- Floor of a robot's chest. It links the turning hub of the waist to the two side walls.
- Datum: the hub's face and axis. The hub has an 8 mm pilot, 3 mm high, and eight M4 threads, 8 mm deep, on a 32 mm circle.
- Side walls: inner faces 60 mm left and right of the axis, 90 mm deep front to back. Each has three holes for M5, 5 mm above the hub's face, at -32, 0 and 32 mm.
- Two cable posts stand out of the rear, 27 mm left and right, each on an M4 screw.
- Load: 23 kg above it, and 45 N m of tilting when both arms are level and a visitor leans on it.
- Two a year.

With threads needed in three of its edges, this has to be a thick plate. I mill it from aluminium, 120 x 90 x 10 mm, and drill the edges in a jig. An M5 thread in a 10 mm edge keeps 2.5 mm of metal on either side.

An 8 mm H7 bore centres it on the hub. The eight M4 heads sink 4.2 mm deep, so the chest's floor stays flat, and 5.8 mm remains under them.

Tilting forwards, each side wall takes half of the 45 N m through its outer screws, 64 mm apart: 22.5 / 0.064 = 350 N each. Even if half the moment bent the plate across its 90 mm, 22,500 / (90 x 10² / 6) is only 15 MPa. The M4 threads for the cable posts go 8 mm into the rear edge.

CAD program (CadQuery, mm):

```python
"""Chest base plate."""

import cadquery as cq

PITCH = {2.5: 0.45, 3: 0.5, 4: 0.7, 5: 0.8, 8: 1.25, 10: 1.5, 12: 1.75}
CORE = {2.5: 2.05, 3: 2.5, 4: 3.3, 5: 4.2, 8: 6.8, 10: 8.5, 12: 10.2}
CLEAR = {2.5: 2.9, 3: 3.4, 4: 4.5, 5: 5.5, 8: 9, 10: 11, 12: 13.5}
COUNTERBORE = {3: 6.5, 4: 8, 5: 9.5, 10: 18}
HEAD_SINK = 0.2  # a counterbore is this much deeper than the head
LEAD_IN = 0.4
OUT_N, OUT_M = 8, 4
LINK_CIRCLE = 32
LINK_PILOT = 8
CHEST_INSIDE = 60
CHEST_DEPTH = 90
CHEST_BASE_T = 10
CHEST_BASE_SCREW_Y = (-32, 0, 32)
TRUNK_POST_X = 27


def tap(body, face, places, m, depth):
    """Tapped holes at mid-thickness of an upright face."""
    for d, deep in ((m, depth), (CORE[m], depth + 3 * PITCH[m])):
        body = (
            body.faces(face)
            .workplane(origin=(0, 0, CHEST_BASE_T / 2))
            .pushPoints([(x, 0) for x in places])
            .hole(d, deep)
        )
    return body


base = cq.Workplane("XY").box(2 * CHEST_INSIDE, CHEST_DEPTH, CHEST_BASE_T, centered=(True, True, False))

# Pilot hole and sunk screws with which a link sits on a gear's hub.
base = (
    base.faces(">Z").workplane(origin=(0, 0, 0)).hole(LINK_PILOT)
    .faces("<Z").edges("%CIRCLE").chamfer(LEAD_IN)
    .faces(">Z").workplane(origin=(0, 0, 0))
    .polarArray(LINK_CIRCLE / 2, 0, 360, OUT_N)
    .cboreHole(CLEAR[OUT_M], COUNTERBORE[OUT_M], OUT_M + HEAD_SINK)
)

for side in (">X", "<X"):
    base = tap(base, side, CHEST_BASE_SCREW_Y, 5, 10)
base = tap(base, ">Y", (-TRUNK_POST_X, TRUNK_POST_X), 4, 8)

result = base
```
